Behind the wearer's lower back, an exoskeleton has a flat aluminium pelvis plate with bare screw heads. Cover them, so that clothing and fingers meet a smooth face.

Datum: the plate's front face, with the origin midway between two hinge axes.

- Plate: 112 mm high, z ±56. Two M4 threads at x = ±49, z = −40.
- Four M8 cap screws stand 3 mm proud, heads 13 mm across, at x = ±20, z = −16 and 30.
- Hinge caps, 62 mm across, lie on the same face at x = ±95.
- Moving pelvis liners pass 11 mm in front of the plate.
- No working load beyond a push by hand.
- Painted. Five a year, with no budget for tools.

This is a shallow lid. With no tools to pay for and five a year, it is printed in PA12 powder and painted.

The outline is 120 × 112 mm with 10 mm corners. That matches the plate's height and stops 4 mm short of the hinge caps. It is 7 mm deep, which leaves 4 mm to the moving liners.

The face and the side walls are 3 mm thick, so the hollow behind is 4 mm deep and clears the screw heads by 1 mm. The front edge is rounded to 3 mm, because clothing slides over it.

Two bosses, 12 mm across, reach back to the plate at the M4 threads, so tightening the screws does not bend the face. The screws sit in wells on 3 mm floors. A recess 1 mm deep marks the middle of the face, where 2 mm of wall remains.

CAD program (CadQuery, mm):

```python
"""Sacrum cover."""

import cadquery as cq

PELVIS_RECESS = (-30, -26, 30, 40)
WALL = 3
BOSS = 12
BOSS_FLOOR = 3
SACRUM_EDGE, SACRUM_DEEP, SACRUM_SCREW = (60, 56, 10), 7, (49, -40)
CLEAR = {3: 3.4, 4: 4.5, 5: 5.5, 6: 6.6, 8: 9}
HEAD = {3: 5.5, 4: 7, 5: 8.5, 6: 10, 8: 13}


def panel(u0, v0, u1, v1, radius, y0, y1):
    """A plate with rounded corners, its front view (x, z) extruded from y0 to y1."""
    return (
        cq.Workplane("XZ", origin=(0, y1, 0))
        .center((u0 + u1) / 2, (v0 + v1) / 2)
        .rect(u1 - u0, v1 - v0)
        .extrude(y1 - y0)
        .edges("|Y")
        .fillet(radius)
    )


def make_sacrum_cover():
    """Between the pelvis liners, over the screws of the pelvis plate, whose face is y = 0."""
    u, v, radius = SACRUM_EDGE
    x, z = SACRUM_SCREW
    screws = [(x, z), (-x, z)]

    cover = panel(-u, -v, u, v, radius, -SACRUM_DEEP, 0).faces("<Y").edges().fillet(3)
    cavity = panel(WALL - u, WALL - v, u - WALL, v - WALL, radius - WALL, WALL - SACRUM_DEEP, 0)
    recess = panel(*PELVIS_RECESS, 8, -SACRUM_DEEP, 1 - SACRUM_DEEP)
    bosses = cq.Workplane("XZ").pushPoints(screws).circle(BOSS / 2).extrude(SACRUM_DEEP)

    # Wells through the shell for M4 screws
    return (
        cover.cut(cavity)
        .cut(recess)
        .union(bosses)
        .copyWorkplane(cq.Workplane("XZ", origin=(0, -SACRUM_DEEP, 0)))
        .pushPoints(screws)
        .cboreHole(CLEAR[4], HEAD[4] + 1, SACRUM_DEEP - BOSS_FLOOR)
    )


result = make_sacrum_cover()
```
